Second stage of a tiny servo's train: one compound gear that turns freely on a fixed steel pin of 0.6 mm. z = 0 is the deck.

- A pad carries it at z 0.1. The pin ends at z 1.7, and a post at z 1.85 keeps the gear on.
- Driven by a 10-tooth pinion, 3.1 mm away: module 0.15, 20°, shift 0.5, tips 1.94, teeth from z 0.6 to 2.1. Ratio 3.1:1.
- Drives a 40-tooth wheel, 4.19 away: module 0.16, 20°, tips 6.66, from z 0.1 to 0.8. Ratio 40:12. That wheel will be shifted to suit.
- Another wheel passes overhead at z 1.9.

Backlash is 0.03 in both meshes. It turns at 10,400 rpm and carries 0.7 mN m at stall, greased, indoors. We make 300,000 servos a year with one in each.

The driven neighbour lies lowest, so this gear stands with its 12-tooth pinion down and its 31-tooth wheel on top. The wheel is 0.7 wide, from z 1.0 to 1.7, which leaves 0.2 mm to the wheels below and above it.

The load is tiny; speed and accuracy matter more. Moulded PA6 is light and quiet, and forms both sets of teeth in one piece, in line with the bore. The bore is 0.625, since teeth this fine bear little play.

The pinion's shift of 0.4 clears the 0.30 needed against undercut. Root clearance is 0.35 modules in both meshes, so tips stay free if the centres close up. The pinion's end is chamfered to slide into mesh.

The gate scar would touch the wheel overhead, so it lies in a well 0.3 deep in the flat face. That gives it 0.5 mm of room.

CAD program (CadQuery, mm):

```python
"""Gear 1, drawn upside down: z = 0 is the wheel's flat face, which stands 1.7 above the deck, and +z points down to the deck."""

import math
import cadquery as cq

lead_in = 0.15


class Mesh:
    def __init__(self, module, pinion, wheel, centres, pressure_angle, pinion_shift, pinion_d, wheel_d, backlash, root_clearance):
        self.module = module
        self.pinion = pinion
        self.wheel = wheel
        self.centres = centres
        self.pressure_angle = pressure_angle
        self.pinion_shift = pinion_shift
        self.pinion_d = pinion_d
        self.wheel_d = wheel_d
        self.backlash = backlash
        self.root_clearance = root_clearance


stack_centres = 4.15
meshes = [Mesh(0.15, 10, 31, 3.1, 20, 0.5, 1.94, 4.85, 0.03, 0.35),
          Mesh(0.16, 12, 40, 4.19, 20, 0.4, 2.38, 6.66, 0.03, 0.35),
          Mesh(0.2, 10, 31, stack_centres, 20, 0.4, 2.54, 6.56, 0.02, 0.25),
          Mesh(0.18, 12, 34, stack_centres, 25, 0.18, 2.6, 6.46, 0.02, 0.18),
          Mesh(0.25, 9, 24, stack_centres, 25, 0.23, 2.85, 6.48, 0.025, 0.18)]


def step(start, length, angle):
    return (start[0] + length * math.cos(math.radians(angle)), start[1] + length * math.sin(math.radians(angle)))


fast_play = 0.025  # gears 1 and 2 have the finest teeth, which bear less play
wheel_gap = 0.2  # between wheels that overlap, more than their end float
gate_r, gate_well_d, gate_floor_d, gate_well_depth = 1.4, 0.9, 0.6, 0.3  # each wheel's gate scar lies sunk in a well
gear1_wheel = 0.7
gear2_wheel = 0.7
gear1_pinion = gear2_wheel + wheel_gap
first_pin_d = 0.6


def bore(d, depth, mouth=lead_in):
    """A hole that runs up from z = 0, with a lead-in at its mouth."""
    return (
        cq.Workplane("XZ")
        .polyline([(0, 0), (d / 2 + mouth, 0), (d / 2, mouth), (d / 2, depth), (0, depth)])
        .close()
        .revolve(360, (0, 0, 0), (0, 1, 0))
    )


def involute(angle):
    return math.tan(angle) - angle


def teeth_outline(mesh, teeth, shift, tip_d, mate_d):
    """Involute teeth, the first on +x. Each root is one arc, tangent to both flanks, that clears the tips of the mate."""
    angle = math.radians(mesh.pressure_angle)
    base_r = mesh.module * teeth / 2 * math.cos(angle)
    root_r = mesh.centres - mate_d / 2 - mesh.root_clearance * mesh.module

    def roll(r):
        return math.acos(min(1, base_r / r))

    def half_tooth(r):
        return (math.pi / 2 + 2 * shift * math.tan(angle)) / teeth + involute(angle) - involute(roll(r))

    def flank(r, side, tooth=0):
        return step((0, 0), r, 360 * tooth / teeth + side * math.degrees(half_tooth(r)))

    foot_r = root_r  # where the root's arc leaves the flank
    for _ in range(30):
        half_gap = math.pi / teeth - half_tooth(foot_r)
        lean = half_gap + roll(foot_r)
        bottom_r = foot_r * (math.cos(half_gap) - math.sin(half_gap) * (1 - math.sin(lean)) / math.cos(lean))
        foot_r += (root_r - bottom_r) / 2
    radii = [base_r / math.cos(roll(foot_r) + (roll(tip_d / 2) - roll(foot_r)) * k / 8) for k in range(9)]

    outline = cq.Workplane("XY").moveTo(*flank(foot_r, -1))
    for k in range(teeth):
        if foot_r < base_r:
            outline = outline.lineTo(*flank(base_r, -1, k))
        outline = (
            outline.spline([flank(r, -1, k) for r in radii[1:]], includeCurrent=True)
            .lineTo(*flank(tip_d / 2, 1, k))
            .spline([flank(r, 1, k) for r in radii[-2::-1]], includeCurrent=True)
        )
        if foot_r < base_r:
            outline = outline.lineTo(*flank(foot_r, 1, k))
        outline = outline.threePointArc(step((0, 0), root_r, 360 * (k + 0.5) / teeth), flank(foot_r, -1, k + 1))
    return outline.close()


def wheel_outline(mesh):
    """The wheel's shift is what leaves the mesh its backlash at its centres."""
    angle, teeth = math.radians(mesh.pressure_angle), mesh.pinion + mesh.wheel
    working_angle = math.acos(mesh.module * teeth / 2 * math.cos(angle) / mesh.centres)
    tight_shifts = (involute(working_angle) - involute(angle)) * teeth / (2 * math.tan(angle))
    shift = tight_shifts - mesh.pinion_shift - mesh.backlash / (2 * mesh.module * math.sin(angle))
    return teeth_outline(mesh, mesh.wheel, shift, mesh.wheel_d, mesh.pinion_d)


def pinion_outline(mesh):
    return teeth_outline(mesh, mesh.pinion, mesh.pinion_shift, mesh.pinion_d, mesh.wheel_d)


driven = meshes[0]
wheel_h = gear1_wheel
driving = meshes[1]
pinion_height = gear1_pinion
axle_d = first_pin_d
play = fast_play
well_r = gate_r

wheel, pinion = wheel_outline(driven), pinion_outline(driving)
top, tip_r = wheel_h + pinion_height, driving.pinion_d / 2

# the pinion's tips are chamfered to slide into mesh
tip_chamfer = (
    cq.Workplane("XZ")
    .polyline([(tip_r - lead_in, top), (tip_r + lead_in, top - 2 * lead_in), (tip_r + lead_in, top)])
    .close()
    .revolve(360, (0, 0, 0), (0, 1, 0))
)
gate_well = cq.Solid.makeCone(gate_well_d / 2, gate_floor_d / 2, gate_well_depth, pnt=cq.Vector(well_r, 0, 0))

result = (
    wheel.extrude(wheel_h)
    .union(pinion.extrude(top))
    .cut(tip_chamfer)
    .cut(bore(axle_d + play, top))
    .cut(cq.Workplane(obj=gate_well))
)
```
